Each of a lamp's three legs is screwed to the hub on a steel nipple, M10 x 1, and must be locked once it has been turned upright. Medium threadlocker fixes the nipple in the leg beforehand, so the two turn as one in the hub, and it is there that the joint must be jammed. Measured outward from the hub's flat seat, which is 17 mm across, the nipple stands out 27 mm, and the leg's round face, 16 mm across, begins between 14.5 and 15.5 mm. Rims on the hub reach up to 5 mm out from the seat, 9.5 mm above and below the nipple's axis. Wanted is the piece that fills this space and locks the joint, in full view, so it should look like turned ornament. A hand leaning on the lamp bends the joint with about 3.3 N·m. Yearly need: 300.

The piece has to work as a jam nut but look like a turned collar. I make it from brass C360 bar, tapped M10 x 1 right through, and darken it.

Its length is 14.5 mm, which just fits when the leg is at its closest and leaves up to 1 mm when it is not. That 1 mm is one pitch, so the leg can be set upright whatever the start of its thread.

The foot is 16 mm across for the first 3 mm, so that it sits wholly on the 17 mm seat and passes between the hub's rims. Only beyond them does it swell to its full 19 mm.

Spanner flats would spoil the round form. A single blind hole, 3 mm across and 2.5 mm deep, takes a pin spanner instead. It lies 9 mm from the seat, on the widest part, where the pin has the longest lever, and its drill point stops about 1 mm short of the thread.

The model, in OpenSCAD:

```openscad
// Leg boss.

$fn = 96;

PIPE_D = 10;
BOSS_L = 14.5;
// Radius, height and, at a rounded corner, its fillet radius
BOSS = [[7.6, 0], [8, 0.4], [8, 3, 1], [9.5, 5.5, 5], [9.5, 12, 4], [7.8, BOSS_L]];
SPANNER_D = 3;
SPANNER_DEPTH = 2.5;
SPANNER_AT = 9;

BOSS_R = max([for (row = BOSS) row[0]]);
FILLET_STEPS = 12;

function xy(row) = [row[0], row[1]];
function unit(v) = v / norm(v);

// Arc of radius r that rounds corner b on the way from a to c
function fillet(a, b, c, r) =
    let (
        u = unit(a - b),
        v = unit(c - b),
        half = acos(u * v) / 2,
        centre = b + unit(u + v) * r / sin(half),
        start = b + u * r / tan(half) - centre,
        from = atan2(start[1], start[0]),
        sweep = -sign(cross(u, v)) * (180 - 2 * half)
    )
    [for (i = [0:FILLET_STEPS])
        let (angle = from + sweep * i / FILLET_STEPS)
        centre + r * [cos(angle), sin(angle)]];

// Half section of the wall, from the bore outward
points = [
    [PIPE_D / 2, 0],
    for (i = [0:len(BOSS) - 1])
        each len(BOSS[i]) > 2
            ? fillet(xy(BOSS[i - 1]), xy(BOSS[i]), xy(BOSS[i + 1]), BOSS[i][2])
            : [BOSS[i]],
    [PIPE_D / 2, BOSS_L]
];

module boss() {
    rotate_extrude()
        polygon(points);
}

// A blind hole from the side, with the drill's point
module spanner_hole() {
    translate([BOSS_R, 0, SPANNER_AT])
        rotate([0, -90, 0])
            rotate_extrude()
                polygon([
                    [0, -1],
                    [SPANNER_D / 2, -1],
                    [SPANNER_D / 2, SPANNER_DEPTH],
                    [0, SPANNER_DEPTH + 0.3 * SPANNER_D]
                ]);
}

difference() {
    boss();
    spanner_hole();
}
```
